If the controller fails, something must stop a robot's elbow before it hits its own arm. You design the core of that stop; a bought polyurethane sleeve, 26 mm bore, 32 outside and 26 long, goes round it as a buffer.

The datum is a machined pad on the elbow's aluminium housing, 120 mm from the joint's axis. Below the pad there is a solid boss 40 mm across, in which a socket up to 40 mm deep can be bored. Above it, the passing arm leaves 42 mm of height. A lug on that arm meets the sleeve from 6 mm above the pad upward, from either side. The elbow can hit at its full speed of 265 degrees a second, with 12 kg at the flange, 1.45 m from the joint, and the motor can still push with 1,400 N m when it hits. The part must be replaceable from the pad's side, and the sleeve must not creep off. One per robot, 1,000 a year.

The motor's push is 1,400 / 0.12 = 11.7 kN, centred about 16 mm above the pad. A screw alone would bend, so the pin has a spigot, 22 mm across and 34 long, that fits closely in the socket. It bends most about 6 mm inside the socket, where it sees 219 N m / 1,037 mm³ = 211 MPa, which quenched and tempered 42CrMo4 takes easily. The socket's edge sees about 106 MPa, below the yield of a heat-treated aluminium casting.

That holds a pushing elbow, but the stop fails at full speed, and no pin in this boss can cure that. The 12 kg then move at 6.7 m/s and bring 270 J. Even squeezed flat, the 3 mm sleeve could take that only at 90 kN, while the socket yields (at 165 MPa) from about 18 kN. Even a spigot that filled the whole boss, 40 mm across and 40 deep, would raise that only to 41 kN.

Two shock absorbers in place of the sleeve, one facing each way, would cost too much travel. The forearm and wrist, some 25 kg at about a metre from the joint, bring about as much energy as the payload, so 540 J in all. The push leaves 18 - 11.7 = 6.3 kN for braking, which needs a stroke of 540 / 6.3 = 86 mm. That takes 86 / 120 = 0.72 rad, or 41 degrees, and the absorber's body, at least as long again, takes another 41. With both ends so shortened, the joint would keep less than 140 of its 300 degrees.

So the lead engineer must choose before any pin is made: give up that travel, or add a safety circuit, separate from the controller, that cuts the motor's power and closes its brake early enough to stop the elbow short of the pin. The circuit is the better choice, as it keeps the travel, though the elbow must then slow down toward each end. The brake's stopping angle has to be measured first, at full speed and load, and the brief would have to ask only the push of this pin. The pin below is drawn for that push, and doesn't meet the full-speed need.

Above the pad, a 26 mm core carries the sleeve, and a 4 mm head keeps it on. The head is 29 mm across, smaller than the sleeve, so the lug meets the sleeve first. The whole stands 30 mm high.

One M6 screw runs down the middle with its head sunk in the pin. It only holds the pin in, and comes out from the pad's side. All of this is round, so the pin is turned from bar and blackened.

CAD program (FreeCAD, mm):

```python
"""J3 stop pin."""

import FreeCAD as App
import Part
from FreeCAD import Vector

Z = Vector(0, 0, 1)
ORIGIN = Vector(0, 0, 0)
SLIP = 0.02
CLEARANCE = 6.6
COUNTERBORE = 11

# J3 stop
outside, core_d, spigot_d, depth, screw, length = 32, 26, 22, 34, 6, 65
STOP_HEIGHT = 30
STOP_HEAD = 4

spigot, core, head, neck = spigot_d / 2 - SLIP, core_d / 2, outside / 2 - 1.5, STOP_HEIGHT - STOP_HEAD

# The body of a lathe piece, as (radius, height)
profile = [
    (0, -depth),
    (spigot - 1, -depth),
    (spigot, -depth + 1),
    (spigot, 0),
    (core - 0.3, 0),
    (core, 0.3),
    (core, neck),
    (head, neck),
    (head, STOP_HEIGHT - 1.5),
    (head - 1.5, STOP_HEIGHT),
    (0, STOP_HEIGHT),
]
points = [Vector(r, 0, h) for r, h in profile]
pin = Part.Face(Part.makePolygon(points + points[:1])).revolve(ORIGIN, Z, 360)

# The clearance hole of the screw, counterbored by sunk
bottom = -(depth + 1)
grip = length - 2 * screw
sunk = STOP_HEIGHT - bottom - grip
pin = pin.cut(Part.makeCylinder(COUNTERBORE / 2, sunk, Vector(0, 0, bottom + grip)))
pin = pin.cut(Part.makeCylinder(CLEARANCE / 2, grip + 0.5, Vector(0, 0, bottom)))

result = pin
Part.show(result)
```
